Each small wheel of a stair-climbing trolley runs on a pin between two plastic cheeks, and the pin also has to tie those cheeks together. Measured from the wheel's middle plane, the cheeks' inner faces are at 12.8 mm on each side and the seats for the pin's ends at 17.5, in round recesses 10.6 across. The wheel's plain plastic bore is 7.2, its hub 25 long, and it must keep its end play of about 0.7 for life. The cheeks' holes will be made to suit your pin.

A hard landing can put the whole 210 N load on one wheel. The pins get wet and dirty and are never serviced. There are six in a trolley, so 600,000 a year.

A plain rivet set across both cheeks would draw them together and could take up the 0.7 mm that lets the wheel turn. So the pin has a shoulder. It is 7 mm thick for 30.3 mm from the head, through the outer cheek and the wheel, and ends on the inner cheek's face. From there a 5 mm tail goes through, and its hollow tip is rolled over. Only the inner cheek is clinched, between shoulder and roll, and the gap stays as moulded.

At 600,000 a year cold heading is the natural process. The steel is C10C, soft enough to upset and roll, with zinc plating against the wet.

The 7 mm shank gives 0.2 running play in the wheel. With 210 N in the middle of a 30 mm span it bends with 1.6 N m, about 47 MPa. The domed head is 10 across, to sit in the outer recess.

The part in CadQuery (millimetres):

```python
"""Wheel pin. A shoulder rivet. Only the inner cheek is clinched, against the shoulder, so the wheel keeps its end play."""

from math import radians, tan
import cadquery as cq

DRAFT = 0.6
RIVET = 5
PIN, PIN_HEAD = 7, 10
ARM = 83
GAP_HALF = 12.3
PIN_SEAT = 17.5
GAP_FROM = 31  # from the axle that the cheeks turn on, ARM away from the pin, to the floor of the wheel's gap between them
PIN_SHOULDER = PIN_SEAT + GAP_HALF + (ARM - PIN / 2 - GAP_FROM) * tan(radians(DRAFT))  # from the head to the inner cheek


def make_rivet(d, grip, across=1.8 * RIVET):
    """A semi-tubular rivet as set: the head on z = 0, the tail rolled over under the grip."""
    head, bore, roll = across / 2, 0.35 * d, 0.2 * d
    rise = 0.3 * d - 0.4
    dome = (head**2 + rise**2) / (2 * rise)
    return (
        cq.Workplane("XZ")
        .moveTo(0, 0.3 * d)
        .radiusArc((head, 0.4), dome)
        .lineTo(head, 0)
        .lineTo(d / 2, 0)
        .lineTo(d / 2, -grip)
        .lineTo(bore + 2 * roll, -grip)
        .threePointArc((bore + roll, -grip - roll), (bore, -grip))
        .lineTo(bore, roll - grip)
        .lineTo(0, 2 * roll - grip)
        .close()
        .revolve(360, (0, 0, 0), (0, 1, 0))
    )


rivet = make_rivet(RIVET, 2 * PIN_SEAT, PIN_HEAD)
shoulder = cq.Workplane("XY").circle(PIN / 2).extrude(-PIN_SHOULDER)
pin = rivet.union(shoulder)

result = pin
```
